For the right shoulder of a small toy robot we need an arm that a child can pose. Distances are from the shoulder's axis and its flat outer end.

- Shoulder: a tube 8.4 mm across with a 3.3 mm bore. The bore is 6.9 mm long, then opens into a hexagonal space, 4.2 mm across flats, that is free to a depth of 8.8 mm.
- Face: a plate 10.4 to 15.4 mm ahead reaches out as far as the shoulder's end. The arm must swing past it.
- Wheel: its spokes sweep a radius of 27.7 mm, about an axis 10.8 mm behind and 38.4 mm below the shoulder's. They run 1.8 to 6.6 mm outside the shoulder's end. The arm must clear them when it points forward.
- It stays where it is put, and comes off unbroken if pulled hard.
- Reach forward about 20 mm. 150,000 a year, plus a mirrored left arm.

Friction must hold the pose, and the arm weighs less than a gram, so a sprung peg is enough. The peg is slit by 1.1 mm into two prongs. In the bore each presses outward with about 0.1 mm of spring. Behind the bore a barb on each prong snaps into the hexagonal space. Its 45-degree back lets go under a hard pull. Going in, a prong bends 0.4 mm over 5.4 mm of length, a strain of about 2.7% at the outer side of its root. That is about where ABS yields: the prong doesn't break, but an arm that is often pulled off may lose some of its spring. The peg is 8.5 mm long, just short of the free depth.

The forearm is a rod with a thicker sleeve and fist, 5.3 mm across. It lies 3.4 mm outside the shoulder's end and so passes the face with 0.75 mm to spare. It hangs 6.9 mm below the shoulder on a short neck. Pointing forward, it still clears the spokes by about 3 mm.

The mould parts through the rod and opens along the peg, with two slides for the barbs. Small pockets on the inner side core the thick parts.

CAD program (build123d, mm):

```python
"""Arm right."""

import math
from build123d import *

DRAFT = 1
PEG_ROOM = 0.1
LEAD_IN = 0.3
RING_R = 30
FACE_HALF = 26.2
ARM_PEG_D, ARM_PEG_L, ARM_BARB_L, ARM_SLIT, ARM_ROOT_L = 3.3, 7, 1.5, 1.1, 2
ARM_SPRING, ARM_BARB, ARM_LAND = 0.12, 0.3, 0.8  # each prong stands this much, less 0.02, over the bore, and its barb that much more
ARM_Y, ARM_DROP = 29.6, 6.9
ARM_FLANGE_R, ARM_FLANGE_T, ARM_CAP_R, ARM_CAP_Y = 3.4, 1.4, 2.4, 31.4
ARM_PROFILE = [(-0.2, 0), (-0.2, 2.2), (-0.7, 2.65), (-8.7, 2.65), (-8.7, 1.6), (-13.2, 1.6), (-13.8, 2.65), (-17.2, 2.65), (-19.5, 1.3), (-19.5, 0)]  # (x from the peg, radius)
ARM_NECK, ARM_NECK_T, ARM_FLANGE_GAP = [(-1.9, -1), (1, -1), (-0.9, -5.5), (-3.7, -5.5)], 2, (200, 340)
ARM_POCKETS, ARM_POCKET, ARM_POCKET_DEPTH = (-14.8, -6.2, -2.9), 2, 1  # each reaches this far past the rod's axis


def polar(radius, angle, centre=(0, 0)):
    return (centre[0] + radius * math.cos(math.radians(angle)), centre[1] + radius * math.sin(math.radians(angle)))


def outline(points):
    """A polygon that faces +z whichever way its points run."""
    area = sum(a[0] * b[1] - b[0] * a[1] for a, b in zip(points, points[1:] + points[:1]))
    return Face(Wire.make_polygon(points if area > 0 else points[::-1]))


def turned(profile, arc=360):
    """A solid of revolution about z from (radius, z) points."""
    with BuildPart(mode=Mode.PRIVATE) as solid:
        with BuildSketch(Plane.XZ):
            add(outline(profile))
        revolve(axis=Axis.Z, revolution_arc=arc)
    return solid.part


def peg(d, length):
    """A round peg along +z with a lead-in at its tip."""
    return turned([(0, 0), (d / 2, 0), (d / 2, length - LEAD_IN), (d / 2 - LEAD_IN, length), (0, length)])


def wedge(start, end, reach=2 * RING_R):
    """A fan between two angles."""
    return outline([(0, 0), *(polar(reach, start + (end - start) * k / 4) for k in range(5))])


side = -1

middle, r, tip = ARM_Y - FACE_HALF, (ARM_PEG_D - PEG_ROOM) / 2, -ARM_PEG_L - ARM_BARB_L
sprung = PEG_ROOM / 2 + ARM_SPRING
with BuildPart() as limb:
    with Locations(Location((0, -ARM_DROP, middle), (0, 90, 0))):
        add(turned([at[::-1] for at in ARM_PROFILE]), rotation=(0, 0, 90))
    with BuildSketch(Plane.XY.offset(middle)):
        add(outline(ARM_NECK))
    extrude(amount=ARM_NECK_T / 2, both=True, taper=DRAFT)
    add(turned([(0, 0), (ARM_CAP_R + 0.1, 0), (ARM_CAP_R, ARM_CAP_Y - FACE_HALF - 0.15), (ARM_CAP_R - 0.15, ARM_CAP_Y - FACE_HALF), (0, ARM_CAP_Y - FACE_HALF)]))
    with BuildSketch():
        Circle(ARM_FLANGE_R)
        add(wedge(*ARM_FLANGE_GAP, 2 * ARM_FLANGE_R), mode=Mode.SUBTRACT)
    extrude(amount=ARM_FLANGE_T)
    # Slit peg: each prong presses on the bore with a land, and its barb snaps in behind it and lets go at 45 degrees.
    add(peg(2 * r, -tip), rotation=(180, 0, 0))
    for way in (1, -1):
        for z, shift in ((ARM_LAND + LEAD_IN - ARM_PEG_L, 0), (ARM_LAND - ARM_PEG_L, sprung), (-ARM_PEG_L, sprung), (-ARM_PEG_L - ARM_BARB, sprung + ARM_BARB),
                         (-ARM_PEG_L - 2 * ARM_BARB, sprung + ARM_BARB), (tip + LEAD_IN, 0)):
            with BuildSketch(Plane.XY.offset(z)):
                with Locations((way * shift, 0)):
                    Circle(r - 0.02)
        loft(ruled=True)
    with BuildSketch(Plane.XY.offset(tip)):
        Rectangle(ARM_SLIT, 2 * ARM_PEG_D)
    extrude(amount=-tip - ARM_ROOT_L, taper=DRAFT / 2, mode=Mode.SUBTRACT)
    # coring on the inner side of the fist and the sleeve
    with BuildSketch(Plane.XY.offset(middle + ARM_POCKET_DEPTH)):
        with Locations(*((x, -ARM_DROP) for x in ARM_POCKETS)):
            Rectangle(ARM_POCKET, ARM_POCKET)
    extrude(amount=-middle - ARM_POCKET_DEPTH, taper=-DRAFT, mode=Mode.SUBTRACT)
    if side < 0:
        mirror(about=Plane.XY, mode=Mode.REPLACE)

result = limb.part
```
